We need the outboard skin of the right-hand hull of a 24 kg survey catamaran. Two a year.

Measure x aft from the bow, y outboard from the hull's middle plane, z up from the keel.

- **Keel:** a 12 mm plate centred on y = 0. The skin meets its side along a fair line through (x, z) = (41, 221), (560, 3), (890, 58) and (1197, 142).
- **Deck:** sits on the skin's top edge at z = 337. Half-breadths there are 67 mm at x = 155, 104 at 490, 107 at 645, 97 at 875 and 62 at 1,200.
- **Transom:** closes the end at x = 1,197.
- **Bulkheads:** touch the inside at x = 276 and 918.

All joints are bonded. The boat draws up to 200 mm in salt water and sun, and may be towed at 3 m/s, which puts 4.6 kPa on forward-facing areas. We can't laminate glass fibre, and the tooling must suit this volume.

The skin is a large, thin, curved panel needed twice a year, so I vacuum form it in ASA, which stands sunlight. One form and a trim are enough.

The wall is 2.4 mm. The keel line and deck edge are given; between them I draw one smooth surface that turns up from the keel and flares gently to the deck. From the middle plane outwards it has no undercut, so it leaves the form sideways.

Three trimmed edges take the neighbours. They stop at y = 6.15, z = 336.85 and x = 1,196.85, each 0.15 mm short of keel, deck and transom for a glue line.

The bulkheads bear on the plain inner face and support the skin against the water, so I form no ribs. Nothing passes through this side, and I leave it without holes. Stiffness between the bulkheads under tow is to be tested.

CAD program (build123d, mm):

```python
"""Starboard outer shell."""

import functools
import math
from build123d import *

EDGE_BOND = 0.15
LENGTH = 1200
DECK_Z = 340
SKIN = 2.4
HULL_NET = [
    [(86, -8, 72), (78, -8, 95), (64, -8, 137), (43, -8, 197), (17, -8, 272), (-10, -8, 350)],
    [(120, -8, -82), (108, 5, -43), (88, 14, 26), (61, 25, 117), (28, 32, 229), (-6, 37, 350)],
    [(230, -8, -4), (219, 18, 28), (200, 35, 84), (175, 56, 159), (144, 70, 251), (110, 79, 350)],
    [(400, -8, 38), (391, 36, 59), (376, 52, 100), (348, 73, 172), (314, 88, 262), (280, 98, 350)],
    [(560, -8, -20), (556, 65, 0), (548, 78, 32), (528, 99, 128), (502, 114, 245), (480, 125, 350)],
    [(720, -8, -62), (719, 68, -42), (716, 78, -9), (708, 97, 100), (698, 112, 234), (690, 122, 350)],
    [(890, -8, 44), (890, 56, 59), (890, 64, 85), (890, 80, 166), (890, 92, 264), (890, 100, 350)],
    [(1060, -8, 152), (1060, 59, 159), (1060, 61, 172), (1060, 70, 228), (1060, 78, 296), (1060, 83, 350)],
    [(1216, -8, 140), (1216, 47, 145), (1216, 46, 152), (1216, 51, 212), (1216, 57, 291), (1216, 60, 350)],
]
CAP_T = 3
SHEER_Z, SHELL_END = DECK_Z - CAP_T, LENGTH - CAP_T
KEEL_T = 12
PAD_Y, PAD_Z, PAD_W, PAD_H, PAD_TURN, PAD_R = 77, 300, 62, 130, 9, 8  # pad on an inboard skin; not on this part
BRIDGE_X, BRIDGE_Z, BOSS_Y, BOSS_D, BOSS_HOLE = 868, 292, 99, 60, 32.5  # cable port in an inboard skin; not on this part
CONDUIT_FOOT = (1036, -24, 105)
CONDUIT_RISE = 40
CONDUIT_L = 175
CONDUIT_HOLE = 25.25
FORE_X = 222


def holes(d, spots, top, deep, plane=Plane.XY):
    """Round holes in the part being built, from top down along the plane's normal."""
    with BuildSketch(plane.offset(top)) as rounds:
        with Locations(*spots):
            Circle(d / 2)
    extrude(rounds.sketch, amount=-deep, dir=plane.z_dir, mode=Mode.SUBTRACT)


def block(x0, x1, y0, y1, z0, z1, mode=Mode.ADD):
    with Locations((x0, y0, z0)):
        Box(x1 - x0, y1 - y0, z1 - z0, align=Align.MIN, mode=mode)


def turned(*corners, mode=Mode.ADD):
    """Revolves corners (radius, z) about z."""
    revolve(Plane.XZ.location * polygon(corners), axis=Axis.Z, mode=mode)


def polygon(corners):
    """A closed outline; a corner with a third number is rounded to that radius."""
    with BuildSketch() as outline:
        with BuildLine():
            Polyline(*[c[:2] for c in corners], close=True)
        make_face()
        for corner in corners:
            if len(corner) > 2:
                fillet(outline.vertices().sort_by_distance((*corner[:2], 0))[0], corner[2])
    return outline.sketch


@functools.cache
def hull_patch():
    return Face.make_bezier_surface(HULL_NET)


def hull_point(u, v, inset):
    """On the starboard side of a hull, or inset inside it: u runs aft and v up, each from 0 to 1."""
    point = hull_patch().position_at(u, v)
    return point - hull_patch().normal_at(u, v) * (inset * hull_outward()) if inset else point


@functools.cache
def hull_outward():
    return math.copysign(1, hull_patch().normal_at(0.5, 0.5).Y)


@functools.cache
def hull_side(inset=0):
    """All that lies to port of that surface."""
    grid = [[hull_point(i / 40, j / 24, inset) for j in range(25)] for i in range(41)]
    face = Face.make_surface_from_array_of_points(grid, tol=0.01, min_deg=3, max_deg=8) if inset else hull_patch()
    return Solid.extrude(face, (0, -200, 0))


def side_pads(inset):
    """The pad and the cable port's boss on an inboard skin, or the same less the skin; not used for this part."""
    less = inset * math.tan(math.radians(22.5))
    turn = math.radians(PAD_TURN)
    with BuildPart() as pad:
        with BuildSketch(Plane((FORE_X, PAD_Y, PAD_Z), (math.cos(turn), math.sin(turn), 0), (-math.sin(turn), math.cos(turn), 0)).offset(-inset)):
            RectangleRounded(PAD_W - 2 * less, PAD_H - 2 * less, 10 - less)
        extrude(amount=-24, taper=-45)
        fillet(pad.faces().sort_by(Axis.Y)[-1].edges(), PAD_R - inset)
    with BuildPart() as boss:
        radius = BOSS_D / 2 - less
        turned((0, -inset), (radius, -inset, PAD_R - inset), (radius + 20, -inset - 20), (0, -inset - 20))
    return pad.part, Location((BRIDGE_X, BOSS_Y, BRIDGE_Z), (-90, 0, 0)) * boss.part


CONDUIT = Plane(CONDUIT_FOOT, (0, 1, 0), (-math.cos(math.radians(CONDUIT_RISE)), 0, math.sin(math.radians(CONDUIT_RISE))))


def conduit_hole(plane=CONDUIT):
    holes(CONDUIT_HOLE, [(0, 0)], CONDUIT_L, CONDUIT_L, plane)


@functools.cache
def half_shell(inner, side):
    with BuildPart() as shell:
        add(hull_side(0))
        if inner:
            add(side_pads(0))
        block(-20, SHELL_END - EDGE_BOND, KEEL_T / 2 + EDGE_BOND, 200, -20, SHEER_Z - EDGE_BOND, Mode.INTERSECT)
        add(hull_side(SKIN), mode=Mode.SUBTRACT)
        if inner:
            for pad in side_pads(SKIN):
                add(pad, mode=Mode.SUBTRACT)
            holes(BOSS_HOLE, [(BRIDGE_X, BRIDGE_Z)], 0, 200, Plane.XZ)
        if side < 0:
            mirror(about=Plane.XZ, mode=Mode.REPLACE)
            conduit_hole()
    return shell.part


result = half_shell(False, 1)
```
